- Joins thigh and shin of an above-knee prosthesis. It is fixed in the thigh's knee head and turns in the shin frame.
- Datum: middle of the knee, y along the axis, positive toward the other leg.
- Knee head: 15 mm bore from y = -21.4 to 21.4, with a radial M6 set screw at y = 0.
- Two needle bearings, 15 × 21 × 14, without inner rings, at y = ±24 to ±38. The frame's outer faces are at ±38.
- Magnet holder for the angle encoder: 7.9 mm spigot, 8 mm long, with a 12 mm flange seated at y = 37.5.
- Free room beyond the frame at the negative end: 10 mm.
- Load: up to 7.4 kN across the axle, shared by both bearings. Motion: turns at every step, through 120 degrees at most.
- Outdoor use, -10 to 45 °C.
- 30 a year.

The needles run straight on the axle, so it has to be as hard and round as a bearing ring. I turn it from 100Cr6, harden it and grind it to 15 mm h5.

Each bearing takes 3.7 kN, 9.6 mm out from the knee head's support. That is 36 N m on a section modulus of 304 mm³, or about 117 MPa. An 8 mm bore runs right through. It seats the magnet holder, and costs only 8% of the bending section.

The encoder occupies the positive end, so the axle goes in from the other side and ends in a 19 mm head, 2 mm thick. The head stays 0.3 mm clear of the frame, so it doesn't rub. In the middle a flat, 8 mm wide and 1 mm deep, takes the set screw, which then holds the axle against both turning and sliding. A second flat on the head's rim faces the same way and shows the fitter where the hidden one is.

The part in build123d (millimetres):

```python
"""Knee axle, drawn upright: its z is the knee's y, from the middle of the knee."""

import math
from build123d import *

LEAD_IN = 0.5
AXLE_D, AXLE_HALF, AXLE_BORE, AXLE_FLAT, AXLE_FLAT_W = 15, 37.5, 8, 6.5, 8  # ground to h5, as the needles run on it
PIN_HEAD_T, PIN_HEAD_RIM, PIN_HEAD_FLAT = 2, 2, 0.5  # the head's flat faces the same way as the set screw's
FRAME_HALF = 38


def blend(*corners):
    """An outline through corners (x, y, radius)."""
    area = sum(a[0] * b[1] - b[0] * a[1] for a, b in zip(corners, corners[1:] + corners[:1]))
    corners = corners if area > 0 else corners[::-1]
    edges, ends = [], []
    for before, (x, y, r), after in zip(corners[-1:] + corners[:-1], corners, corners[1:] + corners[:1]):
        here = Vector(x, y)
        u, v = (Vector(*before[:2]) - here).normalized(), (Vector(*after[:2]) - here).normalized()
        half = math.acos(max(-1, min(1, u.dot(v)))) / 2
        ends.append((here + u * (r / math.tan(half)), here + (u + v).normalized() * (r / math.sin(half) - r) if r else None, here + v * (r / math.tan(half))))
    for (a, top, b), (c, _, _) in zip(ends, ends[1:] + ends[:1]):
        edges += [Edge.make_three_point_arc(a, top, b)] if top else []
        edges += [Edge.make_line(b, c)] if (c - b).length > 1e-6 else []
    return Face(Wire(edges))


def half_section(outside, inside=()):
    """Half of a round piece's section, from lists of (diameter, z) that both run upward."""
    inside = inside or ((0, outside[0][1]), (0, outside[-1][1]))
    return Plane.XZ * blend(*((d / 2, z, 0) for d, z in (*outside, *inside[::-1])))


def block(x0, x1, y0, y1, z0, z1):
    return Solid.make_box(x1 - x0, y1 - y0, z1 - z0, Plane((x0, y0, z0)))


def pin_profile(d, z0, z1):
    return ((d - 1, z0), (d, z0 + LEAD_IN), (d, z1 - LEAD_IN), (d - 1, z1))


def headed(d, under, tip):
    """A pin whose head lies below under."""
    head, back = round(d + 2 * PIN_HEAD_RIM), under - PIN_HEAD_T
    return ((head - 1, back), (head, back + LEAD_IN), (head, under), (d, under), *pin_profile(d, under, tip)[2:])


AXLE_HEAD = -FRAME_HALF - 0.3
AXLE_OUTSIDE = headed(AXLE_D, AXLE_HEAD, AXLE_HALF)

with BuildPart() as part:
    revolve(half_section(AXLE_OUTSIDE, ((AXLE_BORE, AXLE_HEAD - PIN_HEAD_T), (AXLE_BORE, AXLE_HALF))))
    add([block(AXLE_FLAT, 10, -10, 10, -AXLE_FLAT_W / 2, AXLE_FLAT_W / 2), block(AXLE_D / 2 + PIN_HEAD_FLAT, 20, -10, 10, -50, 0)], mode=Mode.SUBTRACT)

result = part.part
```
